A humidifier's water tray spills through a 24 mm spout pointing down, and the water must reach a drip pan whose rim is 653 mm below the spout's end. A cooling coil blocks the straight way from about 320 mm down, and its pipe bends reach 83 mm to the left of the spout's axis, and its supply header, wrapped in foam, 90 mm; the pan lies open beyond them. An arm of the frame passes 16 mm to the right of the spout's axis and can carry a clip. For cleaning, the tray is lifted 12 mm and drawn out to the left without tools, while whatever carries the water stays behind, and tray and pan are at the same air pressure.

The tray must come away freely, so there is no joint at the spout. Copper tube of 28 mm with a 1 mm wall has a 26 mm bore, which stands round the 24 mm spout with 1 mm to spare. It overlaps the spout by 7 mm, so a 12 mm lift frees the tray with 5 mm in hand. A P-clip round the first drop, with a 2 mm band, holds the pipe to the frame's arm.

The pipe drops 80 mm, runs at 45° until it is 109 mm further left, then drops again. Its side passes the coil's bends with 12 mm to spare and the wrapped header with 5 mm, and no stretch is level, so it empties itself.

It ends 7 mm above the pan's rim, so a full pan can't back up into it. With equal pressure at both ends it needs no trap. Both bends have a 56 mm radius, twice the tube, and one mandrel tool makes them.

The part in CadQuery (millimetres):

```python
"""Overflow pipe."""

import math

import cadquery as cq

THIN = 1.2
PAN_RIM = 183
TRAP_WALL = 1
HUMIDIFIER_AT = (-740, 200, 840)
HOOD = (480, 220, 190)
TRAY = (560, 190, 70)
TRAY_Z = 15
STANDPIPE_AT = (-256, 58)
SEAT_L = 20
OVERFLOW, OVERFLOW_X, OVERFLOW_R = 28, -1145, 56
HUMIDIFIER = cq.Vector(*HUMIDIFIER_AT)
TRAY_AT = HUMIDIFIER + cq.Vector((HOOD[0] - TRAY[0]) / 2, 0, TRAY_Z)
WEIR = TRAY_AT + cq.Vector(*STANDPIPE_AT, THIN)
OVERFLOW_AT = WEIR + cq.Vector(0, 0, 7 - SEAT_L)


def overflow_path():
    """From the pipe's top, 7 above the spout's end. It ends above the condensate pan's rim."""
    x, _, z = (cq.Vector(OVERFLOW_X, 0, PAN_RIM + 7) - OVERFLOW_AT).toTuple()
    t = OVERFLOW_R * math.tan(math.radians(22.5))  # corner to tangent point
    s = t * math.sqrt(0.5)
    return (
        cq.Workplane("XZ")
        .moveTo(0, 0)
        .lineTo(0, -80 + t)
        .tangentArcPoint((-s, -80 - s), relative=False)
        .lineTo(x + s, x - 80 + s)
        .tangentArcPoint((x, x - 80 - t), relative=False)
        .lineTo(x, z)
    )


path = overflow_path()
d = OVERFLOW
wall = TRAP_WALL

result = cq.Workplane("XY").circle(d / 2).circle(d / 2 - wall).sweep(path)
```
